- Job: one of four wheels on a small pull toy for toddlers, so 40,000 a year.
- Datum: the wheel's inner face, on the axle's centre line, which runs 17 mm above the floor.
- The axle is a 7.94 mm beech dowel that turns with the wheel. Its end must stop 12 mm in from the datum, because that sets the toy's side play. Its last 11 mm carry 16 lengthwise flutes, 0.4 mm deep.
- A loose washer, 8.4 mm inside and 16 mm outside, rubs on the inner face.
- Must hold a 90 N pull along the axle and a 0.34 N m twist, carry up to 150 N down from the axle, and survive drops from 850 mm.
- Children chew it and pick at it, so no joint may be reachable from outside. Even torn off, it must not fit a 31.7 mm cylinder.
- Room outward from the datum: 21 mm.

An axle 17 mm up asks for a 34 mm tread, which also keeps a loose wheel out of the 31.7 mm cylinder. I turn it from cherry rod with the grain along the axis, so that the socket wall is side grain and glues well to the dowel.

The socket is blind, 8 mm across and 12 mm deep, and the axle bottoms in it. A 6 x 1 mm well behind takes the glue pushed ahead. With 3 mm of closed wood outside that, the width comes to 16 mm. The mouth is countersunk to 11 mm to catch squeezed-out glue, which leaves a flat ring for the 16 mm washer.

Between the flutes about 124 mm² is glued, so 90 N gives 0.73 MPa, light for PVA; the 150 N load is to be tested. Tread and socket are cut in one chucking to run true. The rims have a 2 mm radius, and clear varnish covers all but the socket.

The model, in OpenSCAD:

```openscad
// Wheel. The inner face lies on z = 0.

$fn = 96;

WHEEL_D = 34;
WHEEL_W = 16;
RIM_R = 2;
SOCKET_D = 8;
SOCKET_DEPTH = 12;
WELL_D = 6;
WELL_DEPTH = 1;  // takes the glue that the axle pushes ahead
MOUTH_D = 11;  // a countersink that keeps squeezed-out glue off the washer

eps = 0.01;

module tread() {
    rotate_extrude()
        intersection() {
            offset(r = RIM_R)
                offset(delta = -RIM_R)
                    translate([-WHEEL_D / 2, 0])
                        square([WHEEL_D, WHEEL_W]);
            translate([0, -eps])
                square([WHEEL_D, WHEEL_W + 2 * eps]);
        }
}

// 90 degree countersink, axle socket and glue well
module bore() {
    rotate_extrude()
        polygon([
            [0, -eps],
            [MOUTH_D / 2 + eps, -eps],
            [SOCKET_D / 2, (MOUTH_D - SOCKET_D) / 2],
            [SOCKET_D / 2, SOCKET_DEPTH],
            [WELL_D / 2, SOCKET_DEPTH],
            [WELL_D / 2, SOCKET_DEPTH + WELL_DEPTH],
            [0, SOCKET_DEPTH + WELL_DEPTH]
        ]);
}

module wheel() {
    difference() {
        tread();
        bore();
    }
}

wheel();
```
